This part closes the rear of a servo motor, carries the rear bearing, and is the base for the encoder and its cover. Zero is its face on the housing; plus is rearward.

- Housing: 98 H7 bore, 6.5 deep, sealed by a 1.5 mm O-ring. Its outline is a cross, 110 over arms 72 wide, with a 110 mm round that fills the corners between them. Four M5 screws come from the rear on a 115 circle, at 58° from horizontal and every 90°.
- Bearing: 40 outside, 12 wide, from −13.4 to −1.4. It slides endways. A spring washer and shim behind it fill the room to +1 and push with 70 N. Radial load 214 N.
- Shaft: 14 across where it passes through.
- Cover: centred on 70 diameter, resting at +10, four M4 screws on a 61 circle at 45°. Its rim squeezes a 1 mm gasket to 0.8 on a face at +5.
- Encoder mount: rests at +10, two M3 screws on the same circle at 0° and 180°. The encoder's 14 mm hub reaches forward to +6.5, and screw heads to +7.6.

Yearly need: 20,000.

One piece has to centre three things on one axis and has pockets on both sides. At this volume that is a die casting in A380, with the seats turned from both sides.

The plate is 5 thick and follows the housing's outline, 0.3 inside it. The front spigot is 97.9 across and 6 long, with a groove that leaves the O-ring 1.15 and so squeezes it by 23 %. The M5 screws lie outside that seal, so they need none of their own.

The bearing sits in a 48 mm boss, which leaves 4 mm of wall round the 40 mm seat. The seat runs on to +1 for shim and washer, and a 16 mm hole passes the shaft. Four ribs 3 thick tie the boss to the spigot.

At the rear, a ring of 69.9 centres the cover. Inside it a well goes down to +5, which clears the encoder's hub and screw heads. Six lugs 8 wide stand in the well up to +10, so the M4 and M3 threads run through lug and plate.

CAD program (CadQuery, mm):

```python
"""Rear shield."""

import math
import cadquery as cq

FRAME = 110
STOCK = 0.5  # left on cast faces that are machined
DRAFT = 1
LEAD_IN = 0.5
CLEAR = {2.2: 2.4, 2.5: 2.9, 3: 3.4, 4: 4.5, 5: 5.5}  # clearance holes
SPIGOT_PLAY = 0.1
ROOT = 0.8  # fillet in cast corners
GLAND_WIDE = 2
GLAND_DEEP = 1.15
GLAND_LAND = 1.6
REAR_BEARING = (17, 40, 12)  # 6203
WAVE_HIGH = 1.9
SHIM = (28, 39.8, 0.5)  # DIN 988
FLANGE_THICK = 12
RECESS_DRAFT = 3
TIE_CIRCLE = 115
TIE_ANGLE = 58
SPIGOT_LONG, SPIGOT_INSIDE = 6, 89
INNER_RIB = 3
HOUSING_LONG = 123
HOUSING_END_AT = FLANGE_THICK + HOUSING_LONG
ARM_WIDE, TUBE_D = 72, 110
HOUSING_BORE = 98
REAR_THICK, REAR_INSET = 5, 0.3
REAR_FLOOR, REAR_BOSS_D, REAR_HOLE_D = 1, 48, 16
REAR_BEARING_AT = HOUSING_END_AT + REAR_FLOOR - SHIM[2] - WAVE_HIGH - REAR_BEARING[2]
REAR_RIB_HIGH = 5
COVER_SPIGOT_D, COVER_SPIGOT_INSIDE, COVER_SPIGOT_LONG = 70, 62, 5
COVER_SCREW_CIRCLE, REAR_LUG_WIDE = 61, 8


def polar(radius, angle):
    return radius * math.cos(math.radians(angle)), radius * math.sin(math.radians(angle))


def circle_of(diameter, count, start=0):
    return [polar(diameter / 2, start + 360 * k / count) for k in range(count)]


def half_section(points):
    corners = [point[:2] for point in points]
    sketch = cq.Sketch().polygon([*corners, corners[0]])
    for radius, z, rounding in (point for point in points if len(point) == 3):
        sketch = sketch.reset().vertices(cq.selectors.NearestToPointSelector((radius, z, 0))).fillet(rounding)
    return sketch.reset()


def turned(points):
    return cq.Workplane("XZ").placeSketch(half_section(points)).revolve(360, (0, 0, 0), (0, 1, 0))


def pocket(plane, sketch, deep, draft, corner):
    """What a core leaves: the sketch, drawn in along the plane's normal with draft and a rounded floor."""
    return (
        cq.Workplane(plane)
        .placeSketch(sketch)
        .extrude(deep, taper=draft)
        .faces(cq.selectors.DirectionMinMaxSelector(plane.zDir))
        .edges()
        .fillet(corner)
    )


def spigot(diameter, root, end, gland=True):
    """The half section of a spigot with its O-ring groove, from its root to its chamfered end."""
    r, way = (diameter - SPIGOT_PLAY) / 2, math.copysign(1, end - root)
    floor, near, far = diameter / 2 - GLAND_DEEP, root + way * GLAND_LAND, root + way * (GLAND_LAND + GLAND_WIDE)
    groove = [(r, near), (floor, near), (floor, far), (r, far)] if gland else []
    return [(r, root), *groove, (r, end - way * LEAD_IN), (r - LEAD_IN, end)]


TIES = circle_of(TIE_CIRCLE, 4, TIE_ANGLE)
COVER_SCREWS = circle_of(COVER_SCREW_CIRCLE, 4, 45)
SPRING_SCREWS = circle_of(COVER_SCREW_CIRCLE, 2)
OVER = FRAME  # a radius that lies outside every piece


def cross_outline(inset=0.0):
    """The housing's outline, drawn in by the inset: a cross, with a round that fills the corners between its arms."""
    tip, side, radius = FRAME / 2 - inset, ARM_WIDE / 2 - inset, TUBE_D / 2 - inset
    root = math.sqrt(radius**2 - side**2)  # where the round meets an arm
    outline = cq.Workplane("XY").moveTo(tip, -side)
    for x, y in ((1, 0), (0, 1), (-1, 0), (0, -1)):

        def at(along, across):
            return along * x - across * y, along * y + across * x

        middle = polar(radius, 45)
        outline = (
            outline.lineTo(*at(tip, side))
            .lineTo(*at(root, side))
            .threePointArc(at(*middle), at(side, root))
            .lineTo(*at(side, tip))
        )
    return cq.Sketch().face(outline.close().val())


REAR_BOSS_END = REAR_BEARING_AT - HOUSING_END_AT
REAR_RING_END = REAR_THICK + COVER_SPIGOT_LONG
REAR_SEAT_CUT = [
    (REAR_BEARING[1] / 2 + LEAD_IN, REAR_BOSS_END), (REAR_BEARING[1] / 2 + 0.01, REAR_BOSS_END + LEAD_IN), (REAR_BEARING[1] / 2 + 0.01, REAR_FLOOR),
    (REAR_HOLE_D / 2, REAR_FLOOR), (REAR_HOLE_D / 2, REAR_THICK)]
REAR_SPIGOT_CUT = spigot(HOUSING_BORE, 0, -SPIGOT_LONG)
COVER_SPIGOT_CUT = spigot(COVER_SPIGOT_D, REAR_THICK, REAR_RING_END, gland=False)


def rear_shield_casting():
    front, back, boss_end, spigot_end, ring_end = -STOCK, REAR_THICK + STOCK, REAR_BOSS_END - STOCK, -SPIGOT_LONG - STOCK, REAR_RING_END + STOCK
    ring, boss, cover = HOUSING_BORE / 2 + STOCK, REAR_BOSS_D / 2, COVER_SPIGOT_D / 2 + STOCK
    seat, hole = REAR_BEARING[1] / 2 - STOCK, REAR_HOLE_D / 2 - STOCK

    outline = cross_outline(REAR_INSET).vertices().fillet(1).reset()
    casting = cq.Workplane("XY", origin=(0, 0, front)).placeSketch(outline).extrude(back - front, taper=DRAFT)
    casting = casting.union(turned([
        (0, 0), (ring + 2, 0), (ring + 2, front), (ring + 0.2, front, ROOT), (ring, spigot_end), (SPIGOT_INSIDE / 2, spigot_end), (SPIGOT_INSIDE / 2 - 2, -REAR_RIB_HIGH),
        (boss + 2, -REAR_RIB_HIGH), (boss + 0.3, -REAR_RIB_HIGH - 2), (boss, boss_end), (0, boss_end)]))
    casting = casting.union(turned([
        (0, REAR_THICK), (cover + 2, REAR_THICK), (cover + 2, back), (cover + 0.2, back, ROOT), (cover, ring_end), (0, ring_end)]))

    hollow = (  # pockets between four ribs
        cq.Sketch()
        .circle(SPIGOT_INSIDE / 2 + 0.5)
        .circle(boss + 1, mode="s")
        .rect(FRAME, INNER_RIB, mode="s")
        .rect(INNER_RIB, FRAME, mode="s")
        .vertices()
        .fillet(2)
        .reset()
    )
    hollow_plane = cq.Plane((0, 0, spigot_end), (*polar(1, 22.5), 0), (0, 0, 1))
    casting = casting.cut(pocket(hollow_plane, hollow, REAR_FLOOR - spigot_end, RECESS_DRAFT, 1))

    well = (  # the encoder's well, with lugs for six screws
        cq.Sketch()
        .circle(COVER_SPIGOT_INSIDE / 2)
        .parray(COVER_SCREW_CIRCLE / 2, 45, 360, 4)
        .circle(REAR_LUG_WIDE / 2, mode="s")
        .reset()
        .parray(COVER_SCREW_CIRCLE / 2, 0, 360, 2)
        .circle(REAR_LUG_WIDE / 2, mode="s")
        .reset()
        .clean()
        .vertices()
        .fillet(1.6)
        .reset()
    )
    well_plane = cq.Plane((0, 0, ring_end), (1, 0, 0), (0, 0, -1))
    casting = casting.cut(pocket(well_plane, well, ring_end - REAR_THICK, RECESS_DRAFT, 1))

    return casting.cut(turned([
        (0, boss_end), (seat + 0.1, boss_end), (seat - 0.4, REAR_FLOOR - STOCK, ROOT), (hole, REAR_FLOOR - STOCK), (hole - 0.2, REAR_THICK), (0, REAR_THICK)]))


inside = SPIGOT_INSIDE / 2 - 1
shield = rear_shield_casting()
shield = shield.cut(turned([
    (0, REAR_BOSS_END - 1), (0, REAR_THICK), *REAR_SEAT_CUT[::-1], (inside, REAR_BOSS_END), (inside, -SPIGOT_LONG), *REAR_SPIGOT_CUT[::-1],
    (OVER, 0), (OVER, REAR_BOSS_END - 1)]))
shield = shield.cut(turned([
    (0, REAR_RING_END + 1), (0, REAR_RING_END), *COVER_SPIGOT_CUT[::-1], (OVER, REAR_THICK), (OVER, REAR_RING_END + 1)]))
for spots, diameter in ((TIES, CLEAR[5]), (COVER_SCREWS, 4), (SPRING_SCREWS, 3)):
    shield = shield.cut(
        cq.Workplane("XY", origin=(0, 0, -STOCK)).pushPoints(spots).circle(diameter / 2).extrude(REAR_RING_END + STOCK)
    )

result = shield
```
